The forearm of our robot rolls about its own length on a spindle. This part holds the spindle's two bearings in the elbow casing.

Datum: x along the spindle from the elbow axis.

- Casing front: face at x = 268, bore 120 mm, eight M8 threads on a 148 mm circle, first at 22.5°. Gear oil behind it.
- Inner wall: x = 78 to 94, bore 110 H7. It also holds the pinion that drives the spindle's gear, so the spindle must be centred from here.
- Taper roller bearings, 70 × 100 × 20 mm, at x = 108 to 128 and 262 to 282; outer rings seat against x = 128 and 262.
- A 92 mm nut turns at x = 89 to 108.
- Shaft seal, 100 × 120 × 12 mm, in front.
- The turning forearm begins at x = 297. A notch at the top of its rear face, 4 mm wide and from 68 mm off the spindle's axis outward, marks its zero. This part needs one to match, so that a gauge blade enters both.

Bending: up to 1,300 Nm. Every gram loads the elbow motor. 400 a year.

Low weight and stiff seats decide this part. The bending puts 1,300 / 0.154 = 8.4 kN on each bearing, or about 5 MPa on a seat 100 mm across and 16 mm wide, which aluminium bears easily. I sand-cast it in A356 on a core and turn it all over.

The nose is 109.96 mm across and fits the inner wall closely, because that wall sets the gear's centre distance. The front pilot has 0.2 mm of play and an O-ring. It only seals, so the two fits don't fight. Between them the waist is 114 mm, which leaves 7 mm of wall round the rear bearing's ring.

An inner shoulder of 93 mm takes the thrust of both outer rings, which are pressed in 0.05 mm tight. The nose is bored to 101 mm, so the rear ring goes in from behind and the nut turns freely.

The collar is 176 mm across and 27 mm thick. It houses the seal and sunk screw heads, and ends 2 mm short of the forearm.

The model, in CadQuery:

```python
"""Bearing sleeve, turned about z. z here is the brief's x, measured from the elbow axis; y points to the top, where the zero notch is."""

import math
import cadquery as cq

PLAY = 0.04
TAPER_TIGHT = 0.05
LEAD = 0.5  # lead-in chamfer
MARK_WIDE = 4
MARK_LONG, MARK_DEEP = 24, 2
O_CORD = 2.5
CASING_FRONT = 268
COLLAR_X = 295
COLLAR_D = 176
WALL_X = 80
WALL_FRONT = WALL_X + 14
J4_BEARING_D, J4_BEARING_WIDTH = 100, 20
J4_SEAL_D, J4_SEAL_WIDTH = 120, 12
J4_BEARINGS_X = (108, 262)
SLEEVE_NOSE, NOSE_BORE = 110, J4_BEARING_D + 1  # the nose centres the ring gear in the wall that also holds its pinion's bearing
SLEEVE_PILOT, PILOT_PLAY = 120, 0.2  # the front pilot only seals
SLEEVE_WAIST = 114  # between nose and pilot
SCREW_CIRCLE, SCREW_GRIP = 148, 16
CLEARANCE = 9  # M8, ISO 273 medium
COUNTERBORE = 15  # M8, DIN 974
CUP_SEAT = J4_BEARING_D - TAPER_TIGHT
SEAL_FLOOR = COLLAR_X - J4_SEAL_WIDTH - 0.5
SLEEVE = [
    (NOSE_BORE, WALL_X, LEAD),
    (SLEEVE_NOSE - PLAY, WALL_X, 1.5),
    (SLEEVE_NOSE - PLAY, WALL_FRONT + 3),
    (SLEEVE_WAIST, WALL_FRONT + 7),
    (SLEEVE_WAIST, CASING_FRONT - 22),
    (SLEEVE_PILOT - PILOT_PLAY, CASING_FRONT - 20),
    (SLEEVE_PILOT - PILOT_PLAY, CASING_FRONT),
    (COLLAR_D, CASING_FRONT, 2),
    (COLLAR_D, COLLAR_X, 3),
    (J4_SEAL_D, COLLAR_X, LEAD),
    (J4_SEAL_D, SEAL_FLOOR),
    (CUP_SEAT, SEAL_FLOOR, LEAD),
    (CUP_SEAT, J4_BEARINGS_X[1]),
    (93, J4_BEARINGS_X[1]),
    (93, J4_BEARINGS_X[0] + J4_BEARING_WIDTH),
    (CUP_SEAT, J4_BEARINGS_X[0] + J4_BEARING_WIDTH),
    (CUP_SEAT, J4_BEARINGS_X[0]),
    (NOSE_BORE, J4_BEARINGS_X[0] - 2),
]


def chamfered(profile):
    """Corners (diameter, z) of a turned profile; a third figure is a chamfer at that corner."""
    points = []
    for before, here, after in zip(profile[-1:] + profile[:-1], profile, profile[1:] + profile[:1]):
        r, z = here[0] / 2, here[1]
        if len(here) == 2:
            points.append((r, z))
            continue
        for other in (before, after):
            dr, dz = other[0] / 2 - r, other[1] - z
            share = here[2] / math.hypot(dr, dz)
            points.append((r + dr * share, z + dz * share))
    return points


body = cq.Workplane("XZ").polyline(chamfered(SLEEVE)).close().revolve(360, (0, 0), (0, 1))

# The groove round a pilot whose O-ring is squeezed by a fifth in this bore.
groove_d = SLEEVE_PILOT - 1.6 * O_CORD
groove = (
    cq.Workplane("XY", origin=(0, 0, CASING_FRONT - 14 - 0.7 * O_CORD))
    .circle(groove_d / 2 + 4)
    .circle(groove_d / 2)
    .extrude(1.4 * O_CORD)
)
body = body.cut(groove)

# collar screws
collar_face = cq.Workplane("XY", origin=(0, 0, COLLAR_X))
body = (
    body.copyWorkplane(collar_face)
    .polarArray(SCREW_CIRCLE / 2, 22.5, 360, 8)
    .cboreHole(CLEARANCE, COUNTERBORE, COLLAR_X - CASING_FRONT - SCREW_GRIP)
)

# zero mark
mark = collar_face.center(0, 80).slot2D(MARK_LONG, MARK_WIDE, 90).extrude(-MARK_DEEP)
result = body.cut(mark)
```
